This fixed shaft carries the weapon drum of a 1,361 g combat robot and ties its two side frames together. From the shaft's middle, needle bearings of 10 mm bore and 12 mm width are centred at ±21.8 mm, and their needles run directly on it at about 17,800 rpm. The frames hold it in 10 mm bores from 45.5 to 53.3 mm out. At 53.3 mm a 3 mm washer bears on each frame, held by an M6 x 12 screw. The drum is 64 mm wide and takes 3,400 N anywhere along it. The shaft must draw out sideways through a 12.5 mm hole, and every gram counts. Two a year.

The needles need a hard raceway and the hits need a tough core, so I turn the shaft from 16MnCr5, case-harden it to 60 HRC, 0.5 mm deep, and grind it to 9.99 mm. The threads stay soft, so they don't crack. It is 106.6 mm long, its ends level with the frames' faces, so each washer clamps the shaft and holds the frame on. A 5 mm bore runs through: it saves 16 g and costs about 6% of the bending strength. M6 threads, 11 mm deep, take the 9 mm of screw that passes the washer. A central hit gives 1,700 N × 23.7 mm / 92 mm³ = 440 MPa. One at the drum's end gives 750 MPa, the shaft's worst case, which has to be tested. Plain ends with 0.5 mm chamfers let it slide out either way.

The part in CadQuery (millimetres):

```python
"""Drum shaft."""

import cadquery as cq

THREAD = {2: (0.4, 2.4), 3: (0.5, 3.4), 4: (0.7, 4.5), 6: (1, 6.6)}
HEAD_BORE_X = 53.3
DRUM_BEARING = (10, 14, 12)
SHAFT_D, SHAFT_SLIP = DRUM_BEARING[0], 0.01  # the needles run on the shaft
SHAFT_L = 2 * HEAD_BORE_X  # the end screws clamp their washers to the shaft, and nothing clamps the drum
SHAFT_THREAD_L = 11


def tap_drill(size):
    return size - THREAD[size][0]


shaft = (
    cq.Workplane("XY")
    .cylinder(SHAFT_L, (SHAFT_D - SHAFT_SLIP) / 2)
    .edges("%CIRCLE")
    .chamfer(0.5)
    .faces(">Z")
    .workplane()
    .hole(tap_drill(6))
)
for end in (">Z", "<Z"):
    shaft = shaft.faces(end).workplane().hole(6, SHAFT_THREAD_L)

result = shaft
```
